- Holds the outer ring of a motor's front ball bearing against its shoulder, so that it neither floats nor creeps.
- Datum: the bearing's rear face, z = 0, rearward positive.
- Bearing: 30 × 62 × 16, sealed. Only the outer ring may be touched. It stands 0.2 mm out of its housing.
- Housing: four M3 threads on a 71 mm circle at 45°, their faces at z = −0.2.
- Moving parts: a shaft collar of 38 mm diameter passes through; a ring of 80 mm diameter turns from z = 3.
- The winding surrounds it, with an inside diameter of 84 mm.
- Thrust: 343 N rearward.
- Yearly need: 10,000.

Only 3 mm lie between the bearing and a turning ring, so the clamp is a flat ring 2 mm thick with sunk screw heads. That leaves 1 mm of running clearance.

The 55 mm bore puts 3.5 mm of plate over the outer ring and stays clear of the inner ring and collar. The 81 mm outside leaves 1.6 mm beyond the screw heads and passes inside the winding.

Since the bearing stands 0.2 mm out, the plate meets it before the housing, and the four screws load the ring directly. The thrust adds 343 / 4 = 86 N to each M3 screw, which is little.

The ring is blanked from S235 sheet, then drilled and countersunk. The countersinks are 1.7 mm deep, so they stay within the sheet. It is zinc plated.

The part in FreeCAD (millimetres):

```python
"""Bearing plate. It clamps the front bearing's outer ring against end float and creep."""

import math
import FreeCAD as App
import Part
from FreeCAD import Vector

CLEARANCE = {2.5: 2.9, 3: 3.4, 4: 4.5, 5: 5.5, 6: 6.6}
BEARING_PLATE = (55, 81, 2)  # bore, outside, thickness
CLAMP_PCD = 71
SUNK_HEAD = (6.72, 2)  # ISO 10642 M3: head, key


def polar(r, angle):
    return r * math.cos(math.radians(angle)), r * math.sin(math.radians(angle))


def bolt_circle(pcd, count, start=0):
    return [polar(pcd / 2, start + 360 * k / count) for k in range(count)]


CLAMP_HOLES = bolt_circle(CLAMP_PCD, 4, 45)


def ring(bore, outside, thickness):
    return Part.makeCylinder(outside / 2, thickness).cut(Part.makeCylinder(bore / 2, thickness))


bore, outside, t = BEARING_PLATE
plate = ring(bore, outside, t)
sink = SUNK_HEAD[0] / 2  # a 90 degree countersink is as deep to its tip as its radius
for x, y in CLAMP_HOLES:
    plate = plate.cut(Part.makeCylinder(CLEARANCE[3] / 2, t + 2, Vector(x, y, -1)))
    plate = plate.cut(Part.makeCone(0, sink, sink, Vector(x, y, t - sink)))

result = plate
Part.show(result)
```
